This cover closes the right rear of a robot's cable space, between the fixed base and a turning table.

Requirements, with heights from the base's underside and angles from straight back, toward the robot's right:
- It fits round a cast rim that stands on a ledge at 95 mm. The rim's draft takes it from 820 mm diameter at the ledge to 818.8 mm at its top, at 120 mm.
- Two radial M6 threads in the rim, at 108 mm height, lie at 25.8° and 81.8°.
- The table turns above, with the underside of its rim at 308 mm. A stop block under it sweeps round inside the cover, out to 406.5 mm radius, from 275 mm height upward.
- The front cover ends at 90.2°. A flat wall, 220 mm wide and 418 mm from the base's axis, stands across the back, and the cables come in through it.
- A fixed steel track crosses the cover's line from straight back to 42°, from 228 mm height upward.
- 1,500 a year; no load beyond knocks; dust and hose water.
- It must come off with the cables in place.

Two screws near the bottom edge must hold a panel about 200 mm high, because the table above it moves. Rolling gives thin sheet the stiffness for this: 1.9 mm DC01 steel at 410 mm inside radius, laser cut first and powder coated last.

The panel spans 72°, from 17.8° to 89.8°. It stops beside the wall, which leaves the cables' way in open, and about 3 mm short of the front cover. It stands from 97 to 303 mm, 2 mm clear of the ledge and 5 mm of the table.

On the rim as cast, the panel would foul the stop block. The rim loses 0.54 mm of radius over the 23 mm that the panel covers, so the tightened screws would lean the panel's top in by 206 × 0.54 / 23 = 4.8 mm, and the block passes only 3.5 mm inside it. The base's designer is therefore asked to give the rim 3 mm of casting stock where the panel sits, and to have it machined upright there to 820 mm diameter; as cast it has no metal to spare at its top. The panel's 410 mm inside radius fits that seat, on which it stands upright and keeps the block's 3.5 mm. It mustn't be fitted to a rim that is left as cast.

The track passes straight through the panel's line, so the upper corner is notched: 76 mm deep, over the last 25° beside the wall. The notch ends at 42.8° and its floor is at 227 mm, just outside the track on both sides. Below it a strip 130 mm high carries on to the panel's end and holds one of the two 6.6 mm screw holes.

The model, in CadQuery:

```python
"""Rear drum. z = 0 is the base's underside; angles run from the panel's middle, which lies 53.8 degrees from straight back."""

import math
import cadquery as cq

CLEAR = {3: 3.4, 4: 4.5, 5: 5.5, 6: 6.6, 8: 9, 10: 11, 12: 13.5, 16: 17.5, 24: 25}
DRUM_R, DRUM_T, DRUM_Z0, DRUM_Z1, DRUM_SCREW_Z = 410, 1.9, 97, 303, 108
DRUM_REAR_SPAN, DRUM_REAR_SCREWS = 72, (-28, 28)
DRUM_NOTCH_SPAN, DRUM_NOTCH_DEEP = 25, 76  # for the stop track


def polar(r, angle):
    return r * math.cos(math.radians(angle)), r * math.sin(math.radians(angle))


def radial(r, angle, z):
    """A work plane on a cylinder about z, looking outward."""
    return cq.Plane(origin=(*polar(r, angle), z), xDir=(0, 0, 1), normal=(*polar(1, angle), 0))


def band(r0, r1, z0, z1, start, span):
    """A part of a ring about z."""
    return (
        cq.Workplane("XZ")
        .polyline([(r0, z0), (r1, z0), (r1, z1), (r0, z1)])
        .close()
        .revolve(span, (0, 0, 0), (0, 1, 0))
        .rotate((0, 0, 0), (0, 0, 1), start)
    )


def drum_panel(span, screws, notched=0):
    """notched is the end, 1 or -1, that lies by the stop track."""
    part = band(DRUM_R, DRUM_R + DRUM_T, DRUM_Z0, DRUM_Z1, -span / 2, span)
    if notched:
        part = part.cut(
            band(DRUM_R - 5, DRUM_R + 5, DRUM_Z1 - DRUM_NOTCH_DEEP, DRUM_Z1 + 5, notched * span / 2 - DRUM_NOTCH_SPAN, 2 * DRUM_NOTCH_SPAN)
        )
    for angle in screws:
        part = part.cut(
            cq.Workplane(radial(DRUM_R, angle, DRUM_SCREW_Z)).circle(CLEAR[6] / 2).extrude(5, both=True)
        )
    return part


result = drum_panel(DRUM_REAR_SPAN, DRUM_REAR_SCREWS, -1)
```
